The guard is a fixed tube round the glass barrel of a hand pump. It shields the glass, guides the moving sleeve and clamps the body's cover.

- Datum: the top of the cover's 1.6 mm floor, which has a 24.3 mm hole and lies in a 29 mm well.
- Below: a male M24 × 1.5 spigot rises 7.4 mm above the datum through that hole. Its thread ends 5.4 mm up; the last 2 mm is a plain lip of 21.8 mm diameter.
- Inside: glass of 19 mm diameter, ending 84.4 mm up.
- Top: a ring with a female M22 × 0.75 thread must clamp the glass. Its lower face is 77.5 mm up.
- Outside: a guide ring of 22.9 mm bore slides from 10.4 mm upward, or from 9.4 mm at one end of calibration.
- Load: 30 N upward on one side of the top ring, 12 mm off the axis.
- Splashes of ethanol and bleach; autoclave at 121 °C.
- It must be possible to tighten it with a tool from above.
- Yearly need: 20,000.

A long thin tube with a thread at each end, splashed and autoclaved, suits moulded PP. Split side cores form the outside. Two cores meet in the bore 62.4 mm up, so each half widens towards its own end by 0.5°. At that waist the bore is 19.2 mm, which leaves 0.1 mm round the glass.

The outside is 22.4 mm, for 0.25 mm of running clearance in the guide ring. The wall is then 1.6 mm at the waist and 1.1 mm near the foot.

The foot widens to 28 mm, to press on the cover round its hole while still fitting the 29 mm well. It ends 9.4 mm up, level with the guide ring's lowest position. Two notches, 4 mm wide, take a tubular key.

The top steps down to 22 mm for the ring's thread and stops 1 mm short of the glass. The ring therefore lands on the glass first and really clamps it. The 30 N pull, 12 mm off the axis, gives about 2 MPa there.

The clamp holds only when cool. From 21 to 121 °C the PP grows about 84 × 100 × 0.00012 = 1 mm, and the glass hardly at all, so the ring lets go of the glass in the autoclave. After cooling, its grip must be checked and the ring tightened again if it is loose.

The part in OpenSCAD (millimetres):

```openscad
// Guard. Its foot clamps the cover.

$fn = 96;

DRAFT = tan(0.5);  // least draft, mm per mm
SHOULDER_D = 28;
FLOOR_Z = 160;
SHOULDER_Z = 161;
SPIGOT_Z = 170;
SPIGOT_D = 24;
BORE = 15.8;
CYLINDER_D = 19;
CYLINDER_L = 87;
DOSE = 10;
STROKE = round(10 * DOSE * 1000 / (PI / 4 * pow(BORE, 2))) / 10;
END_PLAY = 0.1;
TRAVEL = STROKE + END_PLAY;  // of the sleeve
GUARD_D = 22.4;
GUARD_TOP_D = 22;
GUARD_WAIST_Z = 225;
GUARD_TOP = FLOOR_Z + CYLINDER_L - 1;  // the stop ring lands on the glass first
WELL_T = 1.6;
GUARD_Z = SHOULDER_Z + WELL_T;
STUD_Z = 183;
LUG_H = 6;
STOP_Z = STUD_Z + LUG_H + TRAVEL;

socket = SPIGOT_Z + 0.4 - GUARD_Z;
waist = GUARD_WAIST_Z - GUARD_Z;
thread = STOP_Z - 1 - GUARD_Z;
top = GUARD_TOP - GUARD_Z;
r = CYLINDER_D / 2 + 0.1;

// Rounded rim of the foot, from its vertical side to its sloping top
rim_r = 0.8;
rim_turn = atan2((SHOULDER_D - GUARD_D) / 2, 0.6);
rim_x = SHOULDER_D / 2 - rim_r;
rim_z = socket + 1 - rim_r * tan(rim_turn / 2);
rim_steps = 16;

module body() {
    rotate_extrude()
        polygon(concat(
            [[SPIGOT_D / 2, 0], [SHOULDER_D / 2, 0]],
            [for (i = [0:rim_steps])
                let (a = rim_turn * i / rim_steps)
                [rim_x + rim_r * cos(a), rim_z + rim_r * sin(a)]],
            [
                [GUARD_D / 2, socket + 1.6],
                [GUARD_D / 2, thread],
                [GUARD_TOP_D / 2, thread],
                [GUARD_TOP_D / 2, top],
                [r + (top - waist) * DRAFT, top],
                [r, waist],
                [r + (waist - socket) * DRAFT, socket],
                [SPIGOT_D / 2, socket]
            ]
        ));
}

difference() {
    body();

    // notches for a tubular key
    for (a = [0, 180])
        rotate([0, 0, a])
            translate([SHOULDER_D / 2 - 0.9, -2, socket - 2])
                cube([2, 4, 5]);
}
```
